Nine fog outlets sit on the domed head of a disinfection robot. Design the visible outlet; at 400 robots that is 3,600 a year.

Datum: the point where the outlet's axis meets the dome's outer face, with z outward. The dome is a sphere of radius 315, 3 mm thick, with a 22.5 mm hole. The next outlet's centre can be as near as 76 mm.

From inside comes an atomiser with an M16 × 1.5 male thread from z = −9 to 1.5. Its flange bears on the dome's inner face between radii 13 and 16. Screwing it in must hold both parts to the dome. Its mesh blows up to 45 g/h of fine fog along the axis, with carrier air from six holes on a 4.8 mm radius.

The liquid is dilute peroxide or hypochlorous acid. Staff wipe the head by hand, so leave no sharp edges.

3,600 small round parts a year pay for a mould. PP stands up to both liquids. The part is moulded with a plain stem and the M16 × 1.5 thread is tapped afterwards, which spares an unscrewing core.

Outside it is a round pad of 68 mm that rises 10 mm above the datum, with a rounded edge for wiping. Neighbours 76 mm apart still leave 8 mm between them. The pad's wall is 2.5 mm, hollow below, so the face doesn't sink outside the dip. The stem is 3.6 to 3.9 mm thick as moulded, more than the face above it, and will draw a ring of sink into the dip. Gate the mould at the stem, so that it packs longest and the ring stays shallow.

The pad's rim rests on the dome from radius 31.5 to 34. The stem, 22 mm across at its root and 21.6 mm at its end, passes the hole with about 0.35 mm all round and ends at z = −8. When the atomiser is screwed in, its flange and the pad's rim clamp the dome between them, without other screws.

Fog leaves by a 7 mm mouth in a shallow dip. Some will settle round the mouth, so wetting there must be tested.

Two more edges would be sharp if left square, which the brief rules out. The mouth's upper edge has a radius of 0.5 mm. The rim's underside slopes down with the dome, to z = −1.84 at radius 34; a flat one would leave its outer edge standing 0.26 mm off the dome.

The part in CadQuery (millimetres):

```python
"""Nozzle. A round pad on the dome; the atomiser screws into its stem from inside."""

import math
import cadquery as cq

DOME_R = 315
NOZZLE_D = 68
NOZZLE_H = 10
NOZZLE_WALL = 2.5
NOZZLE_MOUTH = 7
STEM_D = 22
STEM_L = 8
STEM_THREAD = 16
STEM_PITCH = 1.5
STEM_DEPTH = 11.5


def section(points):
    """The half section of a turned shape from its (r, z) or (r, z, radius) corners."""
    spots = [p[:2] for p in points]
    sketch = cq.Sketch().polygon(spots + spots[:1])
    for r, z, radius in (p for p in points if len(p) > 2):
        sketch = sketch.vertices(cq.selectors.NearestToPointSelector((r, z, 0))).fillet(radius).reset()
    return sketch


NOZZLE_RIM_Z = math.sqrt(DOME_R ** 2 - (NOZZLE_D / 2 - NOZZLE_WALL) ** 2) - DOME_R
NOZZLE_EDGE_Z = math.sqrt(DOME_R ** 2 - (NOZZLE_D / 2) ** 2) - DOME_R  # the rim's underside slopes down to here, so that it lies on the dome
NOZZLE_OUT = [(NOZZLE_D / 2, NOZZLE_EDGE_Z), (NOZZLE_D / 2 - 1.5, NOZZLE_H, 3.5), (14, NOZZLE_H, 20), (NOZZLE_MOUTH / 2 + 0.2, NOZZLE_H - 1.5, 0.5)]
NOZZLE_IN = [(NOZZLE_MOUTH / 2, NOZZLE_H - 1.5 - NOZZLE_WALL), ((STEM_THREAD - STEM_PITCH) / 2 - 0.15, NOZZLE_H - 1.5 - NOZZLE_WALL), ((STEM_THREAD - STEM_PITCH) / 2, -STEM_L),
             (STEM_D / 2 - 0.2, -STEM_L), (STEM_D / 2, NOZZLE_H - NOZZLE_WALL - 0.3, 0.5), (14, NOZZLE_H - NOZZLE_WALL),
             (NOZZLE_D / 2 - 1.3 - NOZZLE_WALL, NOZZLE_H - NOZZLE_WALL, 1.5), (NOZZLE_D / 2 - NOZZLE_WALL, NOZZLE_RIM_Z)]

thread = cq.Workplane("XY").workplane(offset=-STEM_L).circle(STEM_THREAD / 2).extrude(STEM_DEPTH)

nozzle = (
    cq.Workplane("XZ")
    .placeSketch(section(NOZZLE_OUT + NOZZLE_IN))
    .revolve(360, (0, 0, 0), (0, 1, 0))
    .cut(thread)
)

result = nozzle
```
